Job: the floating plate that a drone's camera gimbal hangs from. It sits inside the nose on four soft dampers, with the gimbal's top motor below and its control board above.

All positions are from the yaw axis, x across and y fore and aft.

- Dampers at x ±19, y ±12: 5 mm necks with a 1.5 mm groove, and shoulders of 8 mm diameter that need full support.
- Motor: M2 threads on a 13 mm circle, at 45 degrees to the axes.
- Leads pass down the axis and come up 9.5 mm ahead of it, each way through a rubber bush for a 5 mm hole.
- Board: two press-in standoffs at x ±19.5, y 0, for 4.2 mm holes.

The gimbal weighs 120 g; at full thrust it pulls down with about 3.2 N. Stay within 52 x 38 mm with rounded corners, since the plate must float without touching the nose. 200 a year, indoors as far as weather goes.

The load is tiny: 3.2 N over four dampers. The interfaces decide the plate. The dampers' grooves ask for 1.5 mm sheet.

I take 5052 aluminium because it is soft enough for the standoffs to press in and grip. It stays bare, as the nose keeps the weather off.

The outline is 51 x 34 mm with 5 mm corners. That puts 5 mm from each damper's centre to the front and rear edges and 6.5 mm to the side edges, so the 4 mm radius shoulders bear fully with at least 1 mm to spare, and it stays inside the room allowed.

The standoffs set the width. Press-in standoffs for 4.2 mm holes need about 6 mm from their centres to the edge, or the edge bulges and they grip poorly. A width of 48 mm would do for the dampers, but it leaves the standoffs only 4.5 mm; 51 mm gives them the 6 mm and still keeps within 52 mm.

All the rest is round holes: four of 5 mm for the dampers, two of 5 mm for the bushes, four of 2.4 mm for the motor's screws and two of 4.2 mm for the standoffs. A laser cuts it in one pass, with no bends. Tumbling then rounds the edges, which would otherwise nick the silicone necks as they are pulled through.

The part in CadQuery (millimetres):

```python
"""Gimbal plate."""

import math
import cadquery as cq

CLEAR = {1.6: 1.8, 2: 2.4, 2.5: 2.9, 3: 3.4}
GM_PCD = 13
DAMPER_AT, DAMPER_NECK = (19, 12), 5
PLATE_T = 1.5
PLATE_SIZE = (51, 34, 5)  # leaves 6 from the standoffs' centres to the side edges, so that they grip
STANDOFF_X = 19.5


def square(x, y=None):
    return [(i * x, j * (y or x)) for i in (1, -1) for j in (1, -1)]


def on_circle(diameter):
    """Four holes at 45 degrees."""
    return square(diameter / 2 / math.sqrt(2))


def slab(width, height, radius, thickness):
    return (
        cq.Workplane("XY")
        .box(width, height, thickness, centered=(True, True, False))
        .edges("|Z")
        .fillet(radius)
    )


STANDOFFS, STANDOFF_HOLE = [(STANDOFF_X, 0), (-STANDOFF_X, 0)], 4.2
PLATE_LEAD_HOLE, PLATE_BUSH = (0, -9.5), 5

plate = (
    slab(*PLATE_SIZE, PLATE_T)
    .faces(">Z")
    .workplane(origin=(0, 0, PLATE_T))
    .pushPoints([(0, 0), PLATE_LEAD_HOLE])
    .hole(PLATE_BUSH)
    .pushPoints(square(*DAMPER_AT))
    .hole(DAMPER_NECK)
    .pushPoints(on_circle(GM_PCD))
    .hole(CLEAR[2])
    .pushPoints(STANDOFFS)
    .hole(STANDOFF_HOLE)
)

result = plate
```
